This piece closes a rack cover's latch from behind; a rocking button there moves a bolt. Datum: the boss faces' plane, below the pivot; x outboard, z to the front.

- Bosses for 3 mm screws: 6 across, x −44.9 and 11.0, y ±12.3.
- Pivot pin to keep in: 3 mm, 22 long, z 8.05; cheeks at y ±9.2, open behind.
- Button: underside 1 mm behind the pivot's axis, at 12°; stop it after 14° of swing.
- Bolt: 17.6 wide, slides 3.8 on z 0. Its funnel, 6.4 wide, sweeps x ±7.4; its bar, at x 16.8, presses down with 56 N.
- Spring: 8 mm outside, 6.6 inside, at x −17.7, z 1.6, leaning 12°.
- Two 7 mm foam pads face the rear at x 18.2, y ±11, z −8.1.
- Air cells end at x −32.9; keep the middle 15 mm behind them open.
- Room for the plate: 32 wide between the cover's ribs; the cover's end wall is at x 22.7.
- UL 94 V-0; straight-opening tools; 100,000 yearly.

So many seats at different heights make this a moulding: PC-ABS V0, straight pull, unpainted because it is hidden.

The base is a plate 2 mm thick and 31.6 wide with four 3.4 mm screw holes. It is forked 15 mm wide at its inner end for the air, and a 15.8 × 7 mm window lets the funnel travel.

Two ribs do four jobs. They stop 0.15 mm under the pivot pin and shut it in, guide the bolt between them, fit between the bosses to place the plate, and have tops cut at the pressed button's angle to stop it.

The spring's post is cut at 12° to match its lean, with an upright cone that finds the loose end during assembly. Post and foam seats are cored to avoid thick lumps.

The bolt's bar bears 5.8 mm beyond the outer screws. Across the holes that gives 56 × 5.8 / 16.5 mm³ = 20 MPa, against about 55 at yield.

CAD program (CadQuery, mm):

```python
"""Retainer. Shuts the pivot pin in, carries the slider and seats the spring. Its origin is under the pivot"""

from math import radians, sin
import cadquery as cq

DEPTH, SLOPE, EDGE_R = 33, 12, 0.5
WALL = 2
DRAFT = 1
COLUMN_PITCH = 5.65
ROW_PITCH = 6.15
FLAT_COLUMNS = 30
BOSS_ROW = 2
WINDOW_U = 30
PIVOT_U = 46
PIVOT_DEPTH = 5
PIN_D = 3
PIN_PLAY = 0.15
FINGER_L = 15.6
STROKE = 14  # degrees
WELL_ROOM_L = 15.8
WELL_ROOM_W = 7
SPRING_FITTED = 13
SPIGOT_D = 6.2
SEAT_D = 9
CONE_H, CONE_SUNK, CONE_TAPER, CONE_CORE = 3.8, 0.9, 20, 5
FOAM_FITTED = 2.9
FOAM_X = 234.5
FOAM_Y = 11
CUP_D = 7.4
CUP_WALL = 1.6
RETAINER_Z, RETAINER_W, RETAINER_END, RETAINER_MARGIN, RETAINER_R, FORK_W, FORK_X = 10.5, 31.6, 238.6, 4, 2, 15, 185
CLEAR_D = 3.4
INNER_BOSS_X, OUTER_BOSS_X, BOSS_Y = (FLAT_COLUMNS + 1 / 3) * COLUMN_PITCH, 227.3, BOSS_ROW * ROW_PITCH
SADDLE_Y = 9.8
SADDLE_T = 1.6
SADDLE_GAP = 2.7
SHEET = 1.5
STANDOFF = 2  # of the cover's rim from the rack
CREASE = (FLAT_COLUMNS + 0.5) * COLUMN_PITCH
END_FACE = cq.Location((CREASE, 0, DEPTH), (0, 1, 0), SLOPE)
PIVOT = END_FACE * cq.Location((PIVOT_U, 0, -PIVOT_DEPTH))
PIVOT_X, _, PIVOT_Z = PIVOT.toTuple()[0]
PAD_X, PAD_BACK = WINDOW_U - PIVOT_U, PIVOT_DEPTH - WALL
SPRING_SEAT = PIVOT * cq.Location((PAD_X, 0, PAD_BACK - SPRING_FITTED))
FINGER_LEAN = SLOPE - STROKE / 2  # the finger hangs plumb at half stroke
FINGER_TIP = PIVOT * cq.Location((0, 0, 0), (0, 1, 0), -FINGER_LEAN) * cq.Location((0, 0, -FINGER_L))
TIP_X = FINGER_TIP.toTuple()[0][0]
THROW = 2 * FINGER_L * sin(radians(STROKE / 2))
CUP_Z = SHEET + FOAM_FITTED - STANDOFF
BOSSES = [(x, y) for x in (INNER_BOSS_X, OUTER_BOSS_X) for y in (-BOSS_Y, BOSS_Y)]
CUPS = [(FOAM_X, -FOAM_Y), (FOAM_X, FOAM_Y)]
FROM_LEFT = (False, True, False)


def cups(wall=0):
    """The retainer's two seats for the foam pads, or inside a wall their hollows"""
    return (
        cq.Workplane(origin=datum)
        .pushPoints(CUPS)
        .circle(CUP_D / 2 - wall)
        .extrude(RETAINER_Z - CUP_Z - wall, taper=DRAFT)
        .mirror("XY")
    )


def seat_hollow():
    """Cores the retainer's spring seat from below"""
    return (
        cq.Workplane(origin=(seat.origin.x, 0, -WALL))
        .circle(CONE_CORE / 2)
        .extrude(CONE_CORE, taper=CONE_TAPER)
    )


origin = cq.Location((-PIVOT_X, 0, -RETAINER_Z))
datum = (-PIVOT_X, 0, 0)  # the plate's top, with x from the rack cover's middle
seat = cq.Plane(origin * SPRING_SEAT)

# spring seat: it leans as the spring does; an upright cone finds the free spring's end and centres it
spring_seat = (
    cq.Workplane(origin=(seat.origin.x, 0, 0))
    .circle(SEAT_D / 2)
    .extrude(SEAT_D, taper=DRAFT)
    .cut(cq.Workplane(seat).rect(3 * SEAT_D, 3 * SEAT_D).extrude(2 * SEAT_D))
)
spigot = (
    cq.Workplane(origin=(seat.origin.x, 0, seat.origin.z - CONE_SUNK))
    .circle(SPIGOT_D / 2)
    .extrude(CONE_H, taper=CONE_TAPER)
)

# plate, forked so that the last cells stay open to the air, with a window for the slider's well
start = INNER_BOSS_X - RETAINER_MARGIN
plate_end = cq.Workplane(origin=(start - PIVOT_X, 0, -WALL))
fork = plate_end.box(FORK_X - start, FORK_W, WALL, centered=FROM_LEFT)
window = (
    cq.Workplane(origin=(TIP_X + THROW / 2 - PIVOT_X, 0, -WALL / 2))
    .box(WELL_ROOM_L, WELL_ROOM_W, WALL)
    .edges("|Z")
    .fillet(EDGE_R)
)
screw_holes = cq.Workplane(origin=datum).pushPoints(BOSSES).circle(CLEAR_D / 2).extrude(-WALL)
plate = (
    plate_end.box(RETAINER_END - start, RETAINER_W, WALL, centered=FROM_LEFT)
    .cut(fork)
    .edges("|Z")
    .fillet(RETAINER_R)
    .cut(window)
    .cut(screw_holes)
)

# two saddle ribs fit between the bosses, close the cradles and guide the slider; the pressed button lands on them
pressed = cq.Plane(origin * PIVOT * cq.Location((0, 0, 0), (0, 1, 0), -STROKE))
above_ribs = (
    cq.Workplane(pressed)
    .workplane(offset=-WALL / 2)
    .rect(4 * RETAINER_W, 2 * RETAINER_W)
    .extrude(RETAINER_Z)
)
ribs = (
    cq.Workplane(origin=datum)
    .pushPoints([((INNER_BOSS_X + OUTER_BOSS_X) / 2, y) for y in (-SADDLE_Y, SADDLE_Y)])
    .rect(OUTER_BOSS_X - INNER_BOSS_X - 2 * SADDLE_GAP, SADDLE_T)
    .extrude(PIVOT_Z - PIN_D / 2 - PIN_PLAY - RETAINER_Z, taper=DRAFT)
    .cut(above_ribs)
)

result = (
    plate.union(spring_seat)
    .union(spigot)
    .union(cups())
    .cut(cups(CUP_WALL))
    .cut(seat_hollow())
    .union(ribs)
)
```
